- Hollow shaft that turns the cutting head of a sewer robot without end. Distances run forward from the rear face of its housing.
- Angular-contact bearings 50 x 65 x 7 at 36 to 43 and 54 to 61, set by an M50 x 1.5 ring nut behind them.
- Lip seal 65 x 80 x 8 at 63 to 71.
- Head flange at 72.5: 35.96 mm pilot, six M4 screws and one 4 mm dowel on a 56 mm circle; this face must seal.
- Pinion: module 0.8, 17 teeth, 30 mm centre distance, at 6.3 to 17.3.
- A slip ring 33 mm across stands inside.
- A 2 x 3 mm magnet at radius 20.2 faces a sensor at the rear end.
- 15 N m, 20 peak, at 20 rpm; 5.8 kN forward pull; 16 N m tilting moment.
- Sewage at the front. 10 a year.

The centre distance fixes 58 teeth, because 0.8 × (17 + 58) / 2 = 30 mm. Cutting them on the spindle saves a joint. Their tip circle is 48 mm, so the 50 mm bearings and the ring nut pass over them from behind.

Stainless 420 suits the teeth, which are induction-hardened to 55 HRC, while thread and seats stay tough. The part is turned, its teeth are hobbed, and the seats are ground.

A 36 mm bore leaves 1.5 mm round the slip ring and takes the head's pilot. The steel under the tooth roots is still 4.2 mm thick. The forward pull runs through the ring nut's thread into the rear bearing.

The 65 mm seal track is hard-chromed, because grit collects under the lip. The front face has an O-ring groove inside the screw circle, so the screw holes lie outside the seal.

CAD program (build123d, mm):

```python
"""Spindle. z = 0 is the rear face of the housing and z rises rearward, so the brief's distances are negative here."""

import math
from build123d import *

X, Y, Z = Vector(1, 0, 0), Vector(0, 1, 0), Vector(0, 0, 1)
CUT = Mode.SUBTRACT
PITCH = {2: 0.4, 2.5: 0.45, 3: 0.5, 4: 0.7, 5: 0.8, 6: 1, 8: 1.25}
TAP_DRILL = {2: 1.6, 2.5: 2.05, 3: 2.5, 4: 3.3, 5: 4.2, 6: 5, 8: 6.8}
GROOVE = {1: (1.35, 0.75), 1.5: (2.1, 1.15), 2: (2.6, 1.5)}  # O-ring cord: groove width, depth
POINT = 1 / math.tan(math.radians(59))  # a drill's cone, per mm of radius
LEAD_IN = 0.4
TIGHT, SNUG = 0.02, 0.008  # interference of the dowel in its hole (N6); of the bearings on their seats (k5)
ROLL_BEARING, ROLL_BEARING_X, ROLL_SEAL = (50, 65, 7), (-61, -43), (65, 80, 8)
SPINDLE_FRONT, SPINDLE_BORE, SPINDLE_NECK, SPINDLE_SHOULDER, SPINDLE_THREAD = -72.5, 36, 43, 54.5, -28
SPINDLE_RING = 40  # inner diameter of the groove on its face, for an O-ring 40.5 x 2
ROLL_MODULE, ROLL_TEETH, ROLL_GEAR_X = 0.8, (17, 58), (-17, -7)
INDEX_R = 20.2
FLANGE_PCD = 56
ROLL_BACKLASH = 0.08


def outline(points):
    """A face through the points; one given as (u, v, "arc") lies on an arc between its neighbours."""
    with BuildSketch(mode=Mode.PRIVATE) as sketch:
        with BuildLine():
            for k, p in enumerate(points):
                q = points[(k + 1) % len(points)]
                if len(p) == 3:
                    ThreePointArc(points[k - 1], p[:2], q)
                elif len(q) == 2:
                    Line(p, q)
        make_face()
    return sketch.sketch


def disc(d, u=0, v=0):
    with BuildSketch(mode=Mode.PRIVATE) as sketch:
        with Locations((u, v)):
            Circle(d / 2)
    return sketch.sketch


def along_z(sketch, z0, z1, mode=Mode.ADD):
    extrude(Plane.XY.offset(z0) * sketch, amount=abs(z1 - z0), dir=Z * (z1 - z0), mode=mode)


def turned(profile, mode=Mode.ADD):
    """A profile of (radius, z), revolved about Z."""
    revolve(Plane.XZ * outline(profile), Axis.Z, mode=mode)


def sleeve(bore, d, z0, z1, edge=0):
    """The profile of a plain ring, with its edges chamfered."""
    a, b = bore / 2, d / 2
    if not edge:
        return [(a, z0), (b, z0), (b, z1), (a, z1)]
    outside = [(b - edge, z0), (b, z0 + edge), (b, z1 - edge), (b - edge, z1)]
    return outside + ([(a + edge, z1), (a, z1 - edge), (a, z0 + edge), (a + edge, z0)] if bore else [(0, z1), (0, z0)])


def groove(r, z, width, depth):
    """Profile points of a groove, toward rising z; a negative depth lies in a bore."""
    return [(r, z - width / 2), (r - depth, z - width / 2), (r - depth, z + width / 2), (r, z + width / 2)]


def circle(pcd, count, start=0, centre=(0, 0)):
    angles = [math.radians(start + 360 * k / count) for k in range(count)]
    return [(centre[0] + pcd / 2 * math.cos(a), centre[1] + pcd / 2 * math.sin(a)) for a in angles]


def seat(at, way):
    """The place whose z points along way."""
    return Location(Plane(at, x_dir=Y if abs(way.X) > 0.9 else X, z_dir=way))


def on_z(z, points, way=1):
    return [seat((x, y, z), Z * way) for x, y in points]


def sink(places, steps):
    """Holes of one form: steps are (diameter, depth) down from each place."""
    with BuildPart(mode=Mode.PRIVATE) as tool:
        points = [(d / 2, -depth) for d, depth in steps]
        turned([(0, points[0][1]), *points, *([(0, points[-1][1])] if points[-1][0] else [])])
    with Locations(*places):
        add(tool.part, mode=CUT)


def tip(d, depth):
    return [(d, depth), (0, depth + d / 2 * POINT)]


def drilled(places, d, depth):
    sink(places, [(d, 0), *tip(d, depth)])


def dowelled(places, d, depth, tight=0):
    sink(places, [(d - tight + 2 * LEAD_IN, 0), (d - tight, LEAD_IN), (d - tight, depth), (d - 0.2, depth), *tip(d - 0.2, depth + 0.7)])


def tapped(places, m, depth):
    sink(places, [(m, 0), (m, depth), (TAP_DRILL[m], depth), *tip(TAP_DRILL[m], depth + 2 * PITCH[m])])


def involute(angle):
    return math.tan(angle) - angle


def gear_outline(module, teeth, backlash):
    """Involute teeth of 20 degrees, one on +x."""
    pitch, alpha = module * teeth / 2, math.radians(20)
    base, top, root = pitch * math.cos(alpha), pitch + module, pitch - 1.25 * module
    half = lambda r: (math.pi * module / 2 - backlash) / (2 * pitch) + involute(alpha) - involute(math.acos(min(base / r, 1)))
    low, points = max(base, root), []
    for k in range(teeth):
        at = lambda r, s: (r * math.cos(2 * math.pi * k / teeth + s * half(r)), r * math.sin(2 * math.pi * k / teeth + s * half(r)))
        flank = lambda s: [at(root, s)] * (low > root) + [at(low, s), (*at((low + top) / 2, s), "arc"), at(top, s)]
        points += flank(-1) + flank(1)[::-1]
    return outline(points)


bore, journal, seat_r = SPINDLE_BORE / 2, ROLL_SEAL[0] / 2, (ROLL_BEARING[0] + SNUG) / 2
shoulder, nut = ROLL_BEARING_X[0], ROLL_BEARING_X[1] + ROLL_BEARING[2]
ring = SPINDLE_RING / 2
with BuildPart() as spindle:
    turned([(bore + LEAD_IN, SPINDLE_FRONT), (journal - LEAD_IN, SPINDLE_FRONT), (journal, SPINDLE_FRONT + LEAD_IN), (journal, shoulder - 1.7), (journal - 0.6, shoulder - 0.7),
            (SPINDLE_SHOULDER / 2, shoulder - 0.7), (SPINDLE_SHOULDER / 2, shoulder), (seat_r, shoulder), *groove(seat_r, nut + 0.8, 2.65, 1.2), (seat_r, SPINDLE_THREAD - 1),
            (seat_r - 1, SPINDLE_THREAD), (SPINDLE_NECK / 2, SPINDLE_THREAD), (SPINDLE_NECK / 2, ROLL_GEAR_X[1]), (bore, ROLL_GEAR_X[1]), (bore, SPINDLE_FRONT + LEAD_IN)])
    turned(sleeve(2 * ring, 2 * (ring + GROOVE[2][0]), SPINDLE_FRONT, SPINDLE_FRONT + GROOVE[2][1]), CUT)
    along_z(gear_outline(ROLL_MODULE, ROLL_TEETH[1], ROLL_BACKLASH) - disc(SPINDLE_BORE), *ROLL_GEAR_X)
    tapped(on_z(SPINDLE_FRONT, circle(FLANGE_PCD, 6, 30), -1), 4, 6.2)
    dowelled(on_z(SPINDLE_FRONT, circle(FLANGE_PCD, 1, 60), -1), 4, 4.8, TIGHT)
    drilled(on_z(ROLL_GEAR_X[1], [(INDEX_R, 0)]), 2.1, 3)  # for the index magnet

result = spindle.part
```
